Two long girders stiffen a planing hull's V bottom and carry its floor, tank and engine. Design one; 80 are needed a year. Datum: y aft from the stem head, z up from the keel, in mm.

- It stands upright 290 from the centreline, from a bulkhead at y 1,504 to the transom at 6,950.
- The bottom under it, 5 mm plate that is welded to it, lies at z 219 forward, 130 at y 2,250 and 121 from about y 2,600 aft.
- Floor, tank and engine beds rest at z 300.
- Frames 4 thick cross at y 2,250, 3,100, 3,650, 4,200 and 4,750. They are notched from below up to z 260. Webs butt against it at 5,300, 5,850 and 6,400.
- Lashing eyes pull 5 kN each on the 4 mm floor above it at y 1,700, 2,050, 2,400 and 2,750. No torch reaches under that floor.
- Bottom pressure is 55 kPa on a strip 300 wide.
- Bilge water outboard of it must pass through it to the pumps, which stand between the two girders.

One laser-cut plate of 5 mm 5052-H32 does the whole run, its foot cut to the bottom's line. Slots 4.3 wide and 40 deep in the top edge take the frames, so the parts locate each other before welding.

The longest bay is 850. With fixed ends its moment is 16.5 N/mm x 850²/12 = 0.99 kN m. At the first slot 130 of depth is left, which gives 0.99 x 10⁶ / (5 x 130²/6) = 70 MPa, counting neither floor nor bottom plate. That is too much for the girder alone, as welding softens 5052 there to a yield of about 65 MPa. With a strip of the bottom plate, 300 x 5, as its flange, the section modulus rises from 14,100 to 26,600 mm³ and the stress falls to 37 MPa, which holds. So the foot must be welded to the bottom along every bay, not only at the frames.

Under each lashing eye a tenon 200 long rises 4 mm through the floor. It is welded from above and dressed flush, and 5 kN over 200 x 5 is only 5 MPa.

Nine 44 mm holes centred on the foot, each 40 ahead of a frame, web or the transom, let water through. Ten 100 mm holes lighten the bays aft of y 3,100, except the two under the engine.

The part in FreeCAD (millimetres):

```python
"""Inner stringer."""

import math
import FreeCAD as App
import Part
from FreeCAD import Vector

HALF_BEAM = 1100
ENTRY, BOW_R, APEX = 48, 2900, -50  # the gunwale in plan: heading at the bow, its one radius, where its two straights would cross
CHINE = 310
DEADRISE, FOREFOOT = 18, 0.35  # the bottom's slope, and how far its straight lines lean aft on their way outboard
BOTTOM_INSET = 245
BOTTOM_SHIFT = 600
BOTTOM_ROLLS = (1600, 3600, 6400)
BOTTOM_T = 6  # of the flat at the chine, which sets the bottom's height; the bottom plate itself is 5
FRAME_T = 4
TRANSOM = 6950  # inner face of its upright part
COLLISION, BOW_FRAME, CARGO_END, FRAME_PITCH = 1500, 2250, 3100, 550
FRAMES = [CARGO_END + FRAME_PITCH * k for k in (1, 2)]
ENGINE_ROOM = CARGO_END + 3 * FRAME_PITCH
WEBS = [ENGINE_ROOM + FRAME_PITCH * k for k in (1, 2, 3)]
INNER_X = 290
STRINGER_T = 5
FLOOR = 300
HALF_LAP = 40
LIMBER_D = 44
LIMBER_AHEAD = 40
LIGHT_D = 100
LASHING_YS = (1700, 2050, 2400, 2750)
TENON_L = 200


def sin(a):
    return math.sin(math.radians(a))


def cos(a):
    return math.cos(math.radians(a))


def tan(a):
    return math.tan(math.radians(a))


SHOULDER = APEX + HALF_BEAM / tan(ENTRY) + BOW_R * tan(ENTRY / 2)  # where the gunwale becomes parallel
FAR = 15000


def rounded_outline(corners, radii):
    """A polygon with the corners from the second on rounded by radii."""
    edges = []
    start = corners[0]
    for before, corner, after, radius in zip(corners, corners[1:], corners[2:], radii):
        u = (before - corner).normalize()
        v = (after - corner).normalize()
        half = u.getAngle(v) / 2
        length = radius / math.tan(half)
        middle = corner + (u + v).normalize() * (radius / math.sin(half) - radius)
        edges.append(Part.makeLine(start, corner + u * length))
        edges.append(Part.Arc(corner + u * length, middle, corner + v * length).toShape())
        start = corner + v * length
    for corner in corners[len(radii) + 1:] + corners[:1]:
        edges.append(Part.makeLine(start, corner))
        start = corner
    return Part.Face(Part.Wire(edges))


def rolled_body(inset, shift, z, way, radii):
    """A body whose port side is straight along way, so that it can be rolled from flat plate. At height z it follows the gunwale's curve, inset and shifted aft."""
    step = ENTRY / len(radii)
    reach = (BOW_R - inset) / cos(step / 2)
    corners = [Vector(HALF_BEAM - BOW_R + reach * cos(a), SHOULDER + shift - reach * sin(a), z) for a in (ENTRY - step * (k + 0.5) for k in range(len(radii)))]
    ahead = corners[0] - Vector(sin(ENTRY), cos(ENTRY), 0) * 2000
    origin = Vector(0, 0, z)
    normal = Vector(*way).normalize()
    flat = [p - normal * (p - origin).dot(normal) for p in (ahead, *corners, Vector(HALF_BEAM - inset, 10000, z), Vector(ahead.x, 10000, z))]
    outline = rounded_outline(flat, radii)
    return outline.translated(normal * -FAR).extrude(normal * (2 * FAR))


BOTTOM_TOP = CHINE - BOTTOM_T
bottom_body = rolled_body(BOTTOM_INSET, BOTTOM_SHIFT, BOTTOM_TOP, (1, FOREFOOT, tan(DEADRISE)), BOTTOM_ROLLS)


def box_from(x, y0, y1, z0, z1):
    """A block as thick as the stringer at x, by its edges."""
    return Part.makeBox(STRINGER_T, y1 - y0, z1 - z0, Vector(x - STRINGER_T / 2, y0, z0))


def bottom_z(x):
    """Height of the bottom's inner face in the parallel body."""
    return BOTTOM_TOP - (HALF_BEAM - BOTTOM_INSET - x) * tan(DEADRISE)


def hole(x, y, z, d):
    """A round hole through the stringer at x."""
    return Part.makeCylinder(d / 2, STRINGER_T, Vector(x - STRINGER_T / 2, y, z), Vector(1, 0, 0))


def bilge_z(x, y):
    inside = Part.makeLine(Vector(x, y, 0), Vector(x, y, FLOOR)).common(bottom_body)
    return min(v.Z for v in inside.Vertexes)


def stringer(x, start, laps, lights=(), tenons=()):
    side = x + STRINGER_T / 2
    y0 = start + FRAME_T
    sheet = Part.Face(Part.makePolygon([
        Vector(side, y0, 0),
        Vector(side, TRANSOM, 0),
        Vector(side, TRANSOM, FLOOR),
        Vector(side, y0, FLOOR),
        Vector(side, y0, 0),
    ]))
    plate = sheet.common(bottom_body).Faces[0].extrude(Vector(-STRINGER_T, 0, 0))

    cuts = [box_from(x, y - 0.15, y + FRAME_T + 0.15, FLOOR - HALF_LAP, FLOOR + 1) for y in laps]
    for y in sorted({*laps, *WEBS, TRANSOM}):
        cuts.append(hole(x, y - LIMBER_AHEAD, bilge_z(x, y - LIMBER_AHEAD), LIMBER_D))
    for y in lights:
        cuts.append(hole(x, y, (bottom_z(x) + FLOOR) / 2, LIGHT_D))
    plate = plate.cut(cuts)

    if tenons:
        plate = plate.fuse([box_from(x, y - TENON_L / 2, y + TENON_L / 2, FLOOR, FLOOR + FRAME_T) for y in tenons])
    return plate.removeSplitter()


lights = [y + FRAME_PITCH * k / 3 for y in (CARGO_END, *FRAMES, *WEBS[1:]) for k in (1, 2)]  # none under the engine

result = stringer(INNER_X, COLLISION, [BOW_FRAME, CARGO_END, *FRAMES, ENGINE_ROOM], lights, LASHING_YS)
Part.show(result)
```
